A self-aligning bearing is a bronze ball that sits in a conical seat. Something has to keep it there without stopping it from swivelling.

Distances are in mm along the shaft from the ball's centre, away from the seat:
- The ball is 16 in diameter and cut flat at 5.5.
- Behind it lies the floor of a pressed steel cup, at 6.2. The floor is flat from radius 7.5 to radius 13.2.
- A washer of 14 diameter turns with the shaft, from 5.5 onward at the end of its play, and must not be touched.
- Oiled felt fills the rest of the cup and gives way.
- Push on the ball: at least 10 N, even all round.
- In oil, up to about 100 °C.
- Yearly need: 6,000.

Only about 2 mm of height is free between ball and cup floor, which rules out a coil spring. I cut a flat star from 0.4 mm spring steel and bend its legs.

The hub is a ring with a 13.4 mm bore. Its edge rests on the ball on a circle 4.4 mm behind the centre, so the ball can turn under it. The ring ends 0.7 mm before the rotating washer. Six legs, 2.5 mm wide, spread the push evenly. In place they reach radius 13, just inside the floor's flat part, and rise to 1.83 mm.

Each leg is only about 4.3 mm long, so it is stiff: 10 N over six legs bends them by roughly 0.02 mm. The ring gives far more. The legs push at radius 13 and the ball bears at radius 6.7, so 10 N dishes the ring and lowers the leg tips by about 0.23 mm. Together that is 0.25 mm, or about 40 N per mm.

A spring made to that height of 1.83 mm would not press at all. So the program draws it free, with the legs bent steeper, to a height of 2.45 mm. Closing the cup squeezes it by 0.62 mm, which loads the legs with about 25 N. As the ring dishes, it also swings their tips outward by about 0.2 mm, so the free legs reach only radius 12.8. The force that remains has to be measured on samples.

CAD program (build123d, mm):

```python
"""Bearing spring, drawn free, as it is bent, not as it sits in place.

Z = 0 is the ring's face on the ball, 4.37 behind the ball's centre, and +Z points away from the seat.
BALL_Z and SPRING_Z count from the outer face of the sheet that carries the seat, negative toward the cup.
"""

from math import sqrt
from build123d import *

SHEET = 1
CAP_H = 10
CAP_T = 0.8
BALL_D = 16
BALL_Z = -4
SPRING_T, SPRING_BORE, SPRING_HUB, SPRING_REACH, SPRING_LEG = 0.4, 13.4, 17, 12.8, 2.5  # the legs spread to radius 13 in place
SPRING_SQUEEZE = 0.62  # as the cup is closed; presses with about 25 N
SPRING_Z = BALL_Z - sqrt(BALL_D**2 - SPRING_BORE**2) / 2
UP = (Align.CENTER, Align.CENTER, Align.MIN)


def strip(points, radii, thickness):
    """Section of bent sheet: one face runs through the points, and the metal lies to its right."""
    with BuildSketch() as section:
        with BuildLine():
            FilletPolyline(points, radius=radii)
            offset(amount=thickness, side=Side.RIGHT)
        make_face()
    return section.sketch


height = SPRING_Z + SHEET + CAP_H - CAP_T + SPRING_SQUEEZE  # free: the gap from the ball to the inner cap's floor, and the squeeze
leg = strip([(SPRING_HUB / 2 - 1, SPRING_T), (SPRING_HUB / 2 + 0.5, SPRING_T), (SPRING_REACH, height)], 4 * SPRING_T, SPRING_T)
with BuildPart() as spring:
    Cylinder(SPRING_HUB / 2, SPRING_T, align=UP)
    for angle in range(0, 360, 60):
        with BuildSketch(Plane.XZ.rotated((0, 0, angle))):
            add(leg)
        extrude(amount=SPRING_LEG / 2, both=True)
    Hole(SPRING_BORE / 2)

result = spring.part
```
